In a servo's gear train this compound gear makes the last reduction but one and drives the output. Heights are in mm from its lower end.

- It turns freely on a fixed, hardened 1.47 pin. It rests on a 3.2 pinion that turns on the same pin; a boss at 4.55 limits it above.
- Driven by an 11-tooth pinion, module 0.25, shift +0.35, 6.375 away, reaching from -0.2 to 2.9. Reduction 40:11, backlash 0.04.
- Drives a 29-tooth wheel, module 0.35, shift -0.3, 7.175 away on the opposite side, at 1.8-4.4.
- That wheel's shaft is 3.5 thick below it.
- Torque at stall: 0.16 N m, for seconds.
- Greased, up to 60 °C. 100,000 a year; hobs start at module 0.3 and reamers at 2 mm.

At stall the wheel's teeth carry 0.16/0.005 = 32 N and the pinion's 0.16/0.0021 = 76 N, so both sets are hardened steel. The wheel is too fine for the hobs, the bore too small for the reamers, and the pinion stands straight on the wheel with no run-out. Metal injection moulding in stainless 420 makes all three in one tool; the gear is then hardened to 50 HRC and tumbled.

The wheel has 40 teeth over 1.6 mm of face and ends 0.2 mm below the output wheel. At 10.33 mm across it clears the 3.5 mm shaft by 0.26 mm.

The pinion has 12 teeth with +0.3 shift against undercut, and runs to 4.4 mm, the full height of its mate. Its root leaves almost 1 mm of steel round the 1.5 mm bore.

A ring 0.6 mm deep is cored out of the underside to save weight. The hub inside it is 3.2 mm across and takes the thrust.

The model, in build123d:

```python
"""Gear 3."""

import math
from collections import namedtuple
from build123d import *

Mesh = namedtuple("Mesh", "module pinion wheel shift tip_cut root_cut face backlash")
MESH_2 = Mesh(0.25, 10, 41, 0.45, 0.05, 0.05, 0.8, 0.04)
MESH_3 = Mesh(0.25, 11, 40, 0.35, 0, 0.1, 1.6, 0.04)
MESH_4 = Mesh(0.35, 12, 29, 0.3, 0, 0.1, 2.6, 0.035)
PRESSURE_ANGLE, DEDENDUM, ROOT_ARC_H = 20, 1.25, 0.57  # the last two in modules; the wheels' roots blend into their flanks
WHEEL_GAP = 0.2
THRUST_H = 0.1
MIDDLE_BORE = 1.5
FINE_LEAD_IN = 0.15
HOOD_Z = 18.4
WHEEL_2_Z = HOOD_Z + THRUST_H
WHEEL_3_Z = WHEEL_2_Z + MESH_2.face + WHEEL_GAP
WHEEL_4_Z = WHEEL_3_Z + MESH_3.face + WHEEL_GAP
TRAIN_TOP_Z = WHEEL_4_Z + MESH_4.face
GEAR_3_L = TRAIN_TOP_Z - WHEEL_3_Z
WHEEL_RECESS_D = 7.2
RECESS_DRAFT = 10
HUB_3_D = 3.2
RECESS_3_DEPTH = 0.6


def level(z):
    return Plane.XY.offset(z)


def disc(z, diameter, x=0.0):
    with BuildSketch(level(z)) as sketch:
        with Locations((x, 0)):
            Circle(diameter / 2)
    return sketch.sketch


def pinion_of(mesh):
    """Module, teeth, profile shift, addendum and dedendum in modules, and what is taken off each tooth's thickness."""
    return mesh.module, mesh.pinion, mesh.shift, 1 - mesh.tip_cut, DEDENDUM + mesh.root_cut, 0


def wheel_of(mesh):
    return mesh.module, mesh.wheel, -mesh.shift, 1, DEDENDUM, mesh.backlash


def teeth(z, module, count, shift, addendum, dedendum, backlash, phase=0.0):
    """The outline of an involute gear with fully rounded roots; its first tooth stands phase pitches from +X."""
    alpha = math.radians(PRESSURE_ANGLE)
    pitch_r = module * count / 2
    base_r, tip_r, root_r = pitch_r * math.cos(alpha), pitch_r + module * (shift + addendum), pitch_r + module * (shift - dedendum)
    thickness = module * (math.pi / 2 + 2 * shift * math.tan(alpha)) - backlash

    def half_angle(r):
        pressure = math.acos(min(base_r / r, 1))
        return thickness / 2 / pitch_r + math.tan(alpha) - alpha - math.tan(pressure) + pressure

    def point(r, a):
        return r * math.cos(a), r * math.sin(a)

    start_r = max(base_r, root_r + ROOT_ARC_H * module)
    radii = [start_r + (tip_r - start_r) * share for share in (0, 0.15, 0.4, 0.7, 1)]
    step = 2 * math.pi / count
    foot = half_angle(start_r)
    with BuildLine() as tooth:
        for side in (-1, 1):
            Spline([point(r, side * half_angle(r)) for r in radii])
        ThreePointArc([point(tip_r, side * half_angle(tip_r)) for side in (-1, 0, 1)])
        ThreePointArc(point(start_r, foot), point(root_r, step / 2), point(start_r, step - foot))
    with BuildSketch(level(z)) as sketch:
        make_face([edge.rotate(Axis.Z, 360 * (k + phase) / count) for k in range(count) for edge in tooth.edges()])
    return sketch.sketch


def turned(*points):
    """Half the section of a turned piece, from (diameter, z) pairs."""
    with BuildSketch(Plane.XZ) as sketch:
        with BuildLine():
            Polyline([(d / 2, z) for d, z in points], close=True)
        make_face()
    return sketch.sketch


def gear_bore(diameter, length, lead_in):
    """A moulded bore with a lead-in at its lower end, where the pin or shaft enters."""
    with BuildPart() as bore:
        revolve(turned((0, 0), (diameter + 2 * lead_in, 0), (diameter, lead_in), (diameter, length), (0, length)), Axis.Z)
    return bore.part


with BuildPart() as gear:
    extrude(teeth(0, *wheel_of(MESH_3)), MESH_3.face)
    extrude(disc(0, WHEEL_RECESS_D), RECESS_3_DEPTH, taper=RECESS_DRAFT, mode=Mode.SUBTRACT)
    extrude(disc(0, HUB_3_D), RECESS_3_DEPTH, taper=-RECESS_DRAFT)
    extrude(teeth(MESH_3.face, *pinion_of(MESH_4), phase=0.5), GEAR_3_L - MESH_3.face)
    add(gear_bore(MIDDLE_BORE, GEAR_3_L, FINE_LEAD_IN), mode=Mode.SUBTRACT)

result = gear.part
```
